A caster wheel with a 40 mm wide hub runs centred in a fork whose cheeks stand 52 mm apart, on an M8 axle screw. The 608 bearings lie flush with the hub's faces, and their inner rings are about 12.5 mm across. On each side the gap between inner ring and cheek has to be filled so that the screw can clamp, at about 5 kN, without stopping the wheel. A thousand are needed a year.

The gap is (52 − 40) / 2 = 6 mm on each side, so that is the length. One size serves both sides and keeps the wheel centred.

A 12 mm outside diameter stays on the inner ring; anything much wider would rub on the bearing's shield or outer ring. The 8.2 mm bore slides over the axle. With 0.3 mm chamfers the end face is 49 mm², and 5 kN presses on it with about 100 MPa, which 6061-T6 carries.

It is turned from bar and faced to length in soft jaws. The aluminium stays bare, since a coating on the end faces would only settle under the clamp.

CAD program (CadQuery, mm):

```python
"""Axle spacer."""

import cadquery as cq

HUB_W = 40
FORK_GAP = 52
HUB_BEARING = (8, 22, 7)

outer = 12
inner = HUB_BEARING[0] + 0.2
length = (FORK_GAP - HUB_W) / 2
lead = 0.3

result = (
    cq.Workplane("XY")
    .circle(outer / 2)
    .circle(inner / 2)
    .extrude(length)
    .edges("%CIRCLE")
    .edges(cq.selectors.RadiusNthSelector(-1))
    .chamfer(lead)
)
```
